Carries the radio equipment behind a quadcopter's frame, away from its power wiring. Datum: craft's centre on the floor plate's top face, x forward.

- Floor plate: ends at x = −105, with M3 holes at x = −84 and −98, y = ±20. Screw heads at (−84, ±40) stay free.
- Radio, underneath: 60 × 42 mm, 60 g, M3 threads at x = −184 and −152, y = ±15. Its two aerial ports face up at (−200, ±14) and need room for plugs.
- Circuit board, above: M3 posts at x = −188 and −124, y = ±26.
- Two rod antennas hang from 6.35 mm threaded sockets at (−230, ±25). Nothing should screen them.
- All of it weighs about 0.2 kg and sees 3 g.
- 60 a year.

The equipment hangs free behind the floor plate. At 3 g, 0.2 kg is 6 N, and about 80 mm behind the rear bolts it makes 480 N mm. A 3 mm sheet, 64 mm wide, has 86 mm³ left between those bolt holes, so the stress is under 6 MPa. Strength is no problem, and 3 mm keeps the tray stiff.

I use phenolic laminate. It doesn't conduct, so it neither screens the antennas nor shorts the board.

The tray is 160 mm long, from x = −78 to −238, which leaves 8 mm behind the antennas' centres. At ±32 mm its sides pass clear of the screw heads. Holes of 13 mm give the radio's aerial plugs room, and 6.5 mm holes take the antenna sockets. All else is 3.4 mm clearance for M3.

A flat plate with round holes is drilled and routed from sheet in one clamping.

The model, in FreeCAD:

```python
"""Radio tray."""

import FreeCAD as App
import Part
from FreeCAD import Vector

SIDES = (-1, 1)
M3_CLEAR = 3.4
DECK_T = 3
TRAY_X, TRAY_W = (-238, -78), 64
TRAY_BOLTS = [(x, s * 20) for x in (-84, -98) for s in SIDES]
LINK_X = -156
LINK_POSTS = (32, 26)
RADIO_X = -176
RADIO_PORT = (-24, 14)
RADIO_SCREWS = [(x, s * 15) for x in (-8, 24) for s in SIDES]
ANTENNA_AT = (-230, 25)
SMA_HOLE = 6.5


def corners(x, y):
    return [(i * x, j * y) for i, j in ((1, -1), (1, 1), (-1, 1), (-1, -1))]


def slab(length, width, radius, z0, z1, x=0):
    box = Part.makeBox(length, width, z1 - z0, Vector(x - length / 2, -width / 2, z0))
    upright = [e for e in box.Edges if e.BoundBox.ZLength > (z1 - z0) / 2]
    return box.makeFillet(radius, upright)


def in_plan(x, points):
    return [(x + px, py) for px, py in points]


def holes(points, radius):
    return [Part.makeCylinder(radius, DECK_T + 2, Vector(x, y, -1)) for x, y in points]


def make_radio_tray():
    tray = slab(TRAY_X[1] - TRAY_X[0], TRAY_W, 5, 0, DECK_T, sum(TRAY_X) / 2)
    cutters = holes(TRAY_BOLTS + in_plan(LINK_X, corners(*LINK_POSTS)) + in_plan(RADIO_X, RADIO_SCREWS), M3_CLEAR / 2)
    cutters += holes([(ANTENNA_AT[0], s * ANTENNA_AT[1]) for s in SIDES], SMA_HOLE / 2)
    cutters += holes([(RADIO_X + RADIO_PORT[0], s * RADIO_PORT[1]) for s in SIDES], 6.5)
    return tray.cut(cutters)


result = make_radio_tray()
Part.show(result)
```
